- Running surface for the oil seal where a blower's drive shaft leaves its cover.
- Datum: the outer face of an oil flinger on the shaft, z = 0, which the ring stands against.
- Shaft: 60.02 mm, with a keyway that starts at z = 56.5.
- Seal: 75 × 95 × 10 mm, fluoroelastomer, in the cover from z = 20 to 30, its lip at z = 23. The cover ends at z = 31.
- The cover, with the seal already in it, is pushed on over the ring from the shaft's free end.
- 3,000 rpm without a break; oil inside, dust outside.
- It should be replaceable, so that a worn track doesn't cost a shaft.
- 300 a year.

At 75 mm and 3,000 rpm the lip rubs at 11.8 m/s, with dust close by. The track has to be hard and smooth, so I turn the ring from 16MnCr5, case harden it and grind the outside to 75 mm. Plunge grinding leaves no spiral that could pump oil past the lip.

The bore is 59.95 mm. The ring is heated and shrunk on, which holds it without a screw that could leak.

It is 39 mm long, so it ends 8 mm outside the cover and 17.5 mm short of the keyway. The last 5 mm taper from 75 to 70.5 mm. The lip climbs this cone when the cover goes on and isn't turned inside out by a square edge. The full diameter runs to z = 34, well past the lip at 23. A 0.5 mm chamfer in the bore helps the ring start on the shaft.

The part in OpenSCAD (millimetres):

```openscad
// Wear ring.

$fn = 96;

PRESS = 0.02;
SHRINK = 0.07;
SHAFT_D = 60;
SHRUNK_D = SHAFT_D + PRESS - SHRINK;
WEAR_D = 75;
WEAR_L = 39;
WEAR_NOSE = 70.5;
WEAR_LEAD = 5;

// A ring or shaft from its [diameter, z] corners.
module turned(profile) {
    rotate_extrude()
        polygon([for (p = profile) [p[0] / 2, p[1]]]);
}

turned([
    [SHRUNK_D + 1, 0],
    [WEAR_D, 0],
    [WEAR_D, WEAR_L - WEAR_LEAD],
    [WEAR_NOSE, WEAR_L],
    [SHRUNK_D, WEAR_L],
    [SHRUNK_D, 0.5]
]);
```
